The cap closes the top of a fuse carrier, clamps the fuse link's head and passes 100 A to the upper contact. It comes off by hand when the link is changed.

Datum is the top end of the carrier's threaded neck: M22 × 1.5, 18 mm long, above a wider shoulder. The link's button, 19 mm across and 2 mm thick, lies on that end. When the carrier is home, the cap stops against an M8 bolt head, 13 mm across flats and 14 mm above the datum. Recoil from a fault drives it against that head.

The contact's spring fingers touch 7 mm below the datum, on a 27 mm diameter. Free, they close to 23.7 mm. On the way in, the cap leads through a 45 degree funnel into a 32.6 mm guide, then past other fingers that stand open at 28.7 mm. We build 20,000 carriers a year.

Free-cutting brass suits a threaded part turned from bar, and silver plating suits the fingers. The outside is 27 mm, as the contact asks, which leaves 2.5 mm of wall over the thread.

The bore is 18 mm deep. Neck and button together stand 20 mm high, so the cap clamps the button before it can reach the shoulder. A 3 mm undercut ends the thread.

Above the bore, 12 mm of solid metal reaches the bolt head and takes the recoil. Its end is a flat 13 mm across, matching the head. From there a short cone widens to 23 mm and finds the funnel. A slower taper, from 23 to 27 mm over 12 mm, enters the free fingers and opens them gradually. When the cap is home, the fingers sit on the full diameter, about 4 mm below the taper.

As drawn, the outside is smooth and gives the hand no hold to tighten the cap or to take it off. Before it is made, the 5 mm next to the open end must be knurled, and stay under 28 mm across to pass the other fingers. The contact's fingers touch about 9 mm above the open end, so they never ride on the knurl.

The model, in FreeCAD:

```python
"""Tube cap; z = 0 is its open end, and the top end of the carrier's neck, the datum, is at z = 16."""

import FreeCAD as App
import Part
from FreeCAD import Vector

EDGE = 0.5  # chamfer on turned edges
RELIEF_W = 3
UNDERCUT = 0.2
CAP_D = 27
CAP_L = 30
CAP_ROOF = 12
CAP_THREAD = 22
CAP_NOSE_D, CAP_NOSE_L = 13, 5
LEAD_IN, LEAD_IN_L = 2, 12  # the taper that opens the fingers: its depth on the radius, and its length


def turned(*corners):
    """A solid about z from its (radius, height) corners."""
    points = [Vector(r, 0, z) for r, z in corners]
    half = Part.Face(Part.makePolygon(points + points[:1]))
    return half.revolve(Vector(0, 0, 0), Vector(0, 0, 1), 360)


def cap_nose():
    """The taper that opens the fingers, and the point that finds the funnel."""
    point = CAP_L - CAP_NOSE_L
    return [(CAP_D / 2, point - LEAD_IN_L), (CAP_D / 2 - LEAD_IN, point), (CAP_NOSE_D / 2, CAP_L)]


r, bore, roof = CAP_D / 2, CAP_THREAD / 2, CAP_L - CAP_ROOF

result = turned((bore, 0), (r - EDGE, 0), (r, EDGE), *cap_nose(), (0, CAP_L), (0, roof),
                (bore + UNDERCUT, roof), (bore + UNDERCUT, roof - RELIEF_W), (bore, roof - RELIEF_W))
Part.show(result)
```
